On a turnstile's base, a pin rises through a flanged guide to lock the rotating head. This part seats the guide's flange above the base's lid. Origin: the pin's axis, at the lid's upper face; x points away from the head's axis.
- The lid is 50 thick, with a 95 bore here and at least 130 mm of plate round the axis. The slewing ring's seat, 16 high, stands on it and comes within 110 of the axis.
- Guide: shank 94.9 across; flange 180 across, with its underside at height 23; four M12 screws on a 148 circle, at 45° to x, reaching 20 below the flange.
- The guide's foot is held 146 below the flange, and must be in line with this seat.
- While centring the head, the pin pushes sideways with 10 kN m / 0.64 m = 16 kN, 62 above the seat.
- Slit edges, dust and water reach it.
- We build ten turnstiles a year, with one each.

What counts here is a square seat and a bore in line with the guide's foot far below. A loose ring finished beforehand would move in welding. So a blank is flame cut from S235 with stock on it and welded to the lid. Then it is faced, bored and tapped in place, with its bore in line with the one below.

It ends up as a ring 180 across, the same as the flange, so the whole flange is supported. The bore is 95 and the height 23. The four M12 threads go right through; for that, drill and tap run on into the lid, the drill by 8 of its 50. The screws use 20 of the 23, so they hold without reaching the lid.

The sideways push is levered up at this seat to 16 × (62 + 146) / 146 = 23 kN. Even if the boss took it without the lid, the pressure in the 22 below the bore's chamfer would be 23,000 / (95 × 22) = 11 N/mm². The upper outer edge has a 2 mm chamfer.

The bore's upper edge has a 1 mm chamfer, as there is only 0.05 round the shank. The small radius that turning leaves under the guide's flange would ride on a sharp edge and hold the flange off its seat: a radius of 0.8 by 0.5. The chamfer clears it.

The part in build123d (millimetres):

```python
"""Lock boss."""

from build123d import *

BOSS_D, BOSS_T, BOSS_CHAMFER = 180, 23, 2
GUIDE_D, BORE_CHAMFER = 95, 1
GUIDE_PCD = 148


def turned(angle):
    return Rot(0, 0, angle)


def circle_of(pcd, count, start=0):
    return [turned(start + k * 360 / count) * Pos(pcd / 2, 0) for k in range(count)]


GUIDE_HOLES = circle_of(GUIDE_PCD, 4, 45)


def lathe(*profile, mode=Mode.ADD):
    """Revolves an outline of (radius, z) about z."""
    with BuildSketch(Plane.XZ) as outline:
        Polygon(*profile, align=None)
    add(revolve(outline.sketch, Axis.Z, mode=Mode.PRIVATE), mode=mode)


def ring(outer_d, inner_d, z0, z1, mode=Mode.ADD):
    lathe((inner_d / 2, z0), (outer_d / 2, z0), (outer_d / 2, z1), (inner_d / 2, z1), mode=mode)


with BuildPart() as boss:
    ring(BOSS_D, GUIDE_D, 0, BOSS_T)
    chamfer(boss.edges().group_by(Axis.Z)[-1].sort_by(SortBy.LENGTH)[-1], BOSS_CHAMFER)
    chamfer(boss.edges().group_by(Axis.Z)[-1].sort_by(SortBy.LENGTH)[0], BORE_CHAMFER)  # clears the radius under the guide's flange
    with Locations(*GUIDE_HOLES):
        Hole(12 / 2)

result = boss.part
```
